- End bracket's top plate on a hand-guided arm. A swivel with gripper and bag hangs under it.
- Datum: the swivel axis, x outward along the arm, and this plate's underside as z = 0.
- The arm's end plate has its face at x = -116. Two upright gussets run from there to x = -20, inner faces at y = ±72.
- Swivel flange: 140 mm across, six M10 screws on a 115 mm circle, put in from below. The spindle's 35 mm threaded end comes level with z = 0 and turns.
- A brake's post, 30 mm square, hangs at (0, 117). Two M6 screws come down through it at y = 110 and 124.
- Load: 540 N hanging, and a 150 N push 0.89 m below.
- 60 a year.

The push counts more than the weight: 150 N x 0.89 m = 133 N m, against 11 N m from 540 N at the gussets' ends. Beyond x = -20 the plate is on its own, 144 mm wide. At 12 mm thickness the two together give about 42 MPa, so S355 is at ease and the nose stays stiff in the operator's hands.

It is laser cut to fit between the gussets, and its holes are made after welding. The six M10 holes are threaded right through, so the swivel goes on from below without nuts on top. A 40 mm hole in the middle keeps the turning spindle clear.

An ear reaches out to y = 137 for the brake's post, with two 6.6 mm holes. The two outer corners are rounded with 70 and 60 mm.

The model, in FreeCAD:

```python
"""Nose top."""

from math import cos, radians, sin, tan
import FreeCAD as App
import Part
from FreeCAD import Vector

TOOL_BRAKE_SCREWS = [(36, 14), (50, 14)]        # places from the pads' centre
NOSE_BACK = 126
NOSE_PLATE_T = 10
NOSE_HALF = 72
TOOL_FLANGE_T = 12
TOOL_PCD = 115
TOOL_BOLTS = 6
TOOL_CALIPER_R = 74


def polar(r, angle):
    return r * cos(radians(angle)), r * sin(radians(angle))


def bolt_circle(pcd, count, start=0):
    return [polar(pcd / 2, start + 360 * k / count) for k in range(count)]


def outline(points):
    """A face through corners (x, y) or (x, y, radius)."""
    corners = [Vector(p[0], p[1], 0) for p in points]
    bends = []
    for i, (x, y, *radius) in enumerate(points):
        corner = corners[i]
        if radius:
            r = radius[0]
            back = (corners[i - 1] - corner).normalize()
            ahead = (corners[(i + 1) % len(corners)] - corner).normalize()
            half = back.getAngle(ahead) / 2
            start = corner + back * (r / tan(half))
            middle = corner + (back + ahead).normalize() * (r / sin(half) - r)
            end = corner + ahead * (r / tan(half))
            bends.append((start, middle, end))
        else:
            bends.append((corner,))
    edges = []
    for i, bend in enumerate(bends):
        edges.append(Part.LineSegment(bends[i - 1][-1], bend[0]).toShape())
        if len(bend) == 3:
            edges.append(Part.Arc(*bend).toShape())
    return Part.Face(Part.Wire(edges))


def drill(shape, holes, t):
    """Cuts each hole (x, y, diameter) through the thickness t."""
    return shape.cut([Part.makeCylinder(d / 2, t + 2, Vector(x, y, -1)) for x, y, d in holes])


NOSE_X = NOSE_PLATE_T - NOSE_BACK
TOOL_CIRCLE = bolt_circle(TOOL_PCD, TOOL_BOLTS)
BRAKE_POST_SCREWS = [(0, TOOL_CALIPER_R + x) for x, _ in TOOL_BRAKE_SCREWS]
BRAKE_POST_Y = sum(y for _, y in BRAKE_POST_SCREWS) / 2
NOSE_TOP_HOLES = [(x, y, 10) for x, y in TOOL_CIRCLE] + [(x, y, 6.6) for x, y in BRAKE_POST_SCREWS]

ear = BRAKE_POST_Y + 20
top = outline([(NOSE_X, -NOSE_HALF), (NOSE_HALF, -NOSE_HALF, 70), (NOSE_HALF, 30, 60), (18, ear, 10), (-18, ear, 10), (-18, NOSE_HALF), (NOSE_X, NOSE_HALF)]).extrude(Vector(0, 0, TOOL_FLANGE_T))
top = drill(top, [(0, 0, 40)] + NOSE_TOP_HOLES, TOOL_FLANGE_T)

result = top
Part.show(result)
```
